On three drives of a gantry, a helical pinion sits on a 22 mm shaft, and its teeth push it along the shaft with up to 730 N either way. A shoulder stops it one way; this piece must hold it the other way and draw it tight. It lies in a round recess in the pinion's face, 31 mm wide and 7 mm deep. The shaft ends 1 mm below the recess's floor and has an M8 thread in its centre. The pinion's face runs only 1 mm above a fixed steel surface, so nothing may stand out of the recess. Oil and carton dust are present. That makes 120 pieces a year.

The piece has to press on the pinion and not on the shaft. At 30 mm across it fits the 31 mm recess and overlaps the 22 mm bore by 4 mm. The 1 mm gap to the shaft's end lets the screw pull the pinion against its shoulder.

With so little room outside, the screw must be countersunk. An M8 head needs a cone 17.9 mm wide, about 4.5 mm deep above the 9 mm hole. A thickness of 6 mm leaves 1.5 mm of straight hole under it, and the washer ends 1 mm inside the pinion's face.

It is a plain disc, so it is laser-cut from steel plate, countersunk, and zinc plated against rust.

The model, in CadQuery:

```python
"""End washer."""

import cadquery as cq

CLEARANCE = {4: 4.5, 5: 5.5, 6: 6.6, 8: 9, 10: 11}
COUNTERSINK = 2.24
SMALL = dict(  # X and Y: 90 mm servo of 750 W with a brake, on a 90 mm planetary reducer
    collar=30, washer_t=6, end_screw=(8, 20, 19))

size = SMALL
screw = size["end_screw"][0]

result = (
    cq.Workplane("XY")
    .circle(size["collar"] / 2)
    .extrude(size["washer_t"])
    .faces(">Z")
    .workplane()
    .cskHole(CLEARANCE[screw], COUNTERSINK * screw, 90)
)
```
